An oak sideboard's cupboard door, 495 mm high, 22 thick and about 4 kg, hangs on this upright. From the door's outer edge, the cross rails' shoulders are at 87.5 mm; their tenons, 7.8 thick and 23.5 long, fill the outer 75.5 mm of height at each end. A panel's 7.8 mm tongue, its front 6.1 mm behind the door's face, reaches 9.5 mm past the shoulder line and needs 2.5 mm more to swell. At top and bottom a pivot plate, 46 wide and 2 thick with a 6 mm long pin, is centred 34 mm in from the edge. Its leaf runs down the door's back, with screws 32 mm from the end, 14 either side of centre, and one at 50. To hang the door, the upper leaf must slide 6.5 mm inward, and either end may be the upper one. A 32 mm moulding covers the face along the edges. Humidity swings, and the door must not bind; 120 a year.

Quarter-sawn oak moves about half as much across its width as plain-sawn, and that keeps the door from binding. The piece is planed, then routed.

One groove, 8 wide and 12 deep, takes the panel's tongue with room to swell. At each end it deepens to a 24 mm mortise, open at the end and round inside, as an 8 mm cutter leaves it.

The pivots need notches in the ends, 9 mm deep: 2 for the plate, 6 for the pin and 1 to spare. An unscrewed leaf can sink until its pin is free, so the door goes in and out of a finished cupboard. The notches are 53 wide, with 3.5 mm corner radii outside the plate's 46, and the moulding hides them in front.

Across the 87.5 mm width that leaves 3 mm between mortise and notch and 7.5 mm at the outer edge. Screw pilots are 15 deep, so they don't break through the face.

The part in CadQuery (millimetres):

```python
"""Hinge stile."""

import cadquery as cq

SIDE = 500
GROOVE_D, TENON_T, TENON_L = 12, 8, 24
PILOT = {1.2: 1, 2.5: 1.8, 3: 2.1, 4: 2.8, 4.2: 3}  # pilot drills for brads and wood screws
DOORWAY = 447
GAP = 2.5
DOOR_T = 22
PANEL_SUNK = 6
DOOR_H = SIDE - 2 * GAP
DOOR_EDGE = DOORWAY - GAP
GROOVE_Z = DOOR_T - PANEL_SUNK - TENON_T
DOOR_Y, LIGHT_W, LIGHT_H = 236, 121, 160  # the panel's centre, and half the frame's opening
HINGE_STILE_W = DOOR_EDGE - DOOR_Y - LIGHT_W
PIVOT_Y = DOOR_EDGE - 34
PIVOT_L = 46
PIVOT_T = 2
PIN_L = 6
LEAF_SCREWS = [(-14, 32), (14, 32), (0, 50)]
NOTCH_D, NOTCH_R = PIVOT_T + PIN_L + 1, 3.5  # an unscrewed leaf sinks into its notch until its pin is free
BOTH = (1, -1)


def grooved(length, width):
    """Y runs outward from the grooved edge, Z from the back to the face."""
    groove = (
        cq.Workplane("XY", origin=(0, 0, GROOVE_Z))
        .box(length, GROOVE_D, TENON_T, centered=(True, False, False))
    )
    return cq.Workplane("XY").box(length, width, DOOR_T, centered=(True, False, False)).cut(groove)


def mortised(length, width, light):
    slots = (
        cq.Workplane("XZ")
        .pushPoints([(s * length / 2, GROOVE_Z + TENON_T / 2) for s in BOTH])
        .slot2D(length - 2 * (light + GROOVE_D) + TENON_T, TENON_T)
        .extrude(-TENON_L)
    )
    return grooved(length, width).cut(slots)


pivot = PIVOT_Y - DOOR_Y - LIGHT_W

# the pins' leaves reach into notches behind the border
notches = (
    cq.Workplane("XY")
    .pushPoints([(s * DOOR_H / 2, pivot) for s in BOTH])
    .rect(2 * NOTCH_D, PIVOT_L + 2 * NOTCH_R)
    .extrude(DOOR_T)
    .edges("|Z")
    .fillet(NOTCH_R)
)

screws = (
    cq.Workplane("XY")
    .pushPoints([(s * (DOOR_H / 2 - v), pivot + u) for s in BOTH for u, v in LEAF_SCREWS])
    .circle(PILOT[3] / 2)
    .extrude(15)
)

result = mortised(DOOR_H, HINGE_STILE_W, LIGHT_H).cut(notches).cut(screws)
```
